- Steers a drone in roll. The same piece should fit the left and the right wing.
- Datum: the servo's seat; distances run outboard along the hinge.
- Hinge: a 2 mm rod, from 13 outward, in two fixed lugs at 24 and 155. Lugs are 4 wide, with 5.6 mm eyes on stems 3.4 thick that reach forward.
- Space: 6 to 287.5 along the hinge; 10 mm ahead of it. The wing's skins end 5 mm ahead of the hinge, where the wing is about 20 mm thick at the root and 14 at the tip.
- Behind the hinge, the wing's fixed trailing edge fills the corner at the root, up to a cone about the hinge: 10.3 mm radius at 6.3, half angle 32°.
- Wing behind the hinge: about 53 mm deep at the root and 26 at the tip.
- Drive: a servo in line with the hinge, 0.5 N m at stall, through a metal horn (6.4 mm hub, arm 8 × 3) that ends at 11.
- Travel: 22° up, 28° down.
- The wing panel slides root first into a sleeve, whose lip must push a deflected aileron level.
- 400 a year.

Low weight and a shape that fits both hands come first. The section is a round nose about the hinge with a straight wedge behind, symmetrical top to bottom, so one piece serves both wings.

It is sintered in PA12 with 0.8 mm walls and a hollow inside. The material stays solid round the horn and both lugs. Four 4 mm holes in the nose let the powder out.

The root is cut back to a cone about the hinge with a half angle of 32°. It starts at 9.5 mm radius and reaches full chord about 60 mm further out. A square root would catch on the sleeve's lip; the cone lets the lip wedge the surface level.

The horn is bonded into a matching pocket, 4.8 mm deep, whose flanks take the servo's torque without play. Lug slots are 4.8 mm wide and open forward in a wedge, so the surface can swing. The rod's bore is 2.2 mm.

The part in build123d (millimetres):

```python
"""Aileron."""

import math
from build123d import *

GLUE = 0.1  # bond line
BOND, PUSH = 0.3, 0.2  # play of a printed or moulded round seat that is bonded, and of one that is pushed together
HORN_D = 6.4
HORN_ARM = (8, 3)
HORN_TOP = 11
SURFACE_START = 6.3
SURFACE_WALL = 0.8
SURFACE_EDGE = 1.0
ROD_D, ROD_START, KNUCKLE_D, KNUCKLE_W = 2, 13, 5.6, 4
AILERON = ((SURFACE_START, 9, 53), (286.5, 6.8, 26))  # station, nose radius, chord behind the hinge
AILERON_KNUCKLES = (24, 155)
AILERON_ROOT = 9.5
AILERON_SWEEP = 32
UP = (Align.CENTER, Align.CENTER, Align.MIN)
CUT, KEEP = Mode.SUBTRACT, Mode.INTERSECT
X, Y, Z = Vector(1, 0, 0), Vector(0, 1, 0), Vector(0, 0, 1)
SIDES = (1, -1)  # top, bottom


def along(point, way, across=None):
    """A place whose z points that way."""
    return Plane(origin=point, z_dir=way, x_dir=across or (Y if abs(Vector(way).X) > 0.9 else X)).location


def block(x, y, z, mode=Mode.ADD):
    """A box between pairs of limits."""
    with Locations((sum(x) / 2, sum(y) / 2, sum(z) / 2)):
        Box(abs(x[1] - x[0]), abs(y[1] - y[0]), abs(z[1] - z[0]), mode=mode)


def rods(places, d, start, end, mode=Mode.ADD):
    """Bosses or holes along the z of each place."""
    with Locations(*[(p if isinstance(p, Location) else Location(p)) * Pos(0, 0, (start + end) / 2) for p in places]):
        Cylinder(d / 2, abs(end - start), mode=mode)


def wide(w):
    return -w / 2, w / 2


ALL = wide(3000)


def lines(*points):
    return [Edge.make_line(a, b) for a, b in zip(points, points[1:])]


def root_cone(hinge, start, grow, mode):
    """The cone of an aileron's root from s = start, grown by a gap or a wall."""
    angle, length = math.radians(AILERON_SWEEP), 300
    r = AILERON_ROOT + (start - SURFACE_START) * math.tan(angle) + grow / math.cos(angle)
    with Locations(hinge * Pos(0, 0, start) * Rot(0, 0, 180)):
        Cone(r, r + length * math.tan(angle), length, align=UP, mode=mode)


def surface_section(ends, s, wall=0.0):
    """A control surface's section at s along its hinge: a round nose and a straight wedge."""
    _, radius, chord = (u + (v - u) * (s - ends[0][0]) / (ends[1][0] - ends[0][0]) for u, v in zip(*ends))
    lean = math.asin((radius - SURFACE_EDGE) / chord)
    r, end = radius - wall, chord - max(wall + 0.5 - SURFACE_EDGE, 0) / math.tan(lean) * bool(wall)
    top, bottom = (Vector(r * math.sin(lean), side * r * math.cos(lean), s) for side in SIDES)
    tail = [Vector(end, side * (0.5 if wall else SURFACE_EDGE), s) for side in SIDES]
    return Face(Wire([Edge.make_three_point_arc(top, (-r, 0, s), bottom), *lines(bottom, tail[1], tail[0], top)]))


def horn_outline(play=0.0):
    with BuildSketch() as outline:
        Circle((HORN_D + play) / 2)
        Rectangle(HORN_ARM[0] + play / 2, HORN_ARM[1] + play, align=(Align.MIN, Align.CENTER))
    return outline.face()


ends = AILERON
stations = AILERON_KNUCKLES
swept = True

start, end = ends[0][0], ends[1][0]
bays = list(zip([s + KNUCKLE_W / 2 + 1.5 for s in stations], [stations[1] - KNUCKLE_W / 2 - 1.5, end - 2]))
with BuildPart() as room:
    loft([surface_section(ends, s, SURFACE_WALL) for s in (HORN_TOP + 1.2 if swept else start + 1, end - 2)], ruled=True)
    block((-20, 4.5 if swept else HORN_ARM[0] + 1.5), ALL, (0, bays[0][0]), CUT)
    block(ALL, ALL, (bays[0][1], bays[1][0]), CUT)
    if swept:
        root_cone(Location(), start, -SURFACE_WALL, KEEP)
with BuildPart() as flap:
    loft([surface_section(ends, s) for s in (start, end)], ruled=True)
    if swept:
        root_cone(Location(), start - 1, 0, KEEP)
    add(room.part, mode=CUT)
    rods([along((0, 0, s), -X) for a, b in bays for s in (a + 6, b - 6)], 4, 0, 12, CUT)  # powder comes out here
    with BuildSketch(*[Plane.XY.offset(s) for s in stations]):
        Circle(KNUCKLE_D / 2 + 0.4)
        Polygon((1, 0), (1, KNUCKLE_D / 2 + 0.2), (-3, KNUCKLE_D / 2 + 0.9), (-12, 9.5), (-12, -9.5), (-3, -KNUCKLE_D / 2 - 0.9), (1, -KNUCKLE_D / 2 - 0.2), align=None)
    extrude(amount=KNUCKLE_W / 2 + 0.4, both=True, mode=CUT)
    extrude(horn_outline(BOND), HORN_TOP + GLUE, dir=Z, mode=CUT)
    rods([(0, 0, 0)], ROD_D + PUSH, ROD_START - 0.4, end + 1, CUT)

result = flap.part
```
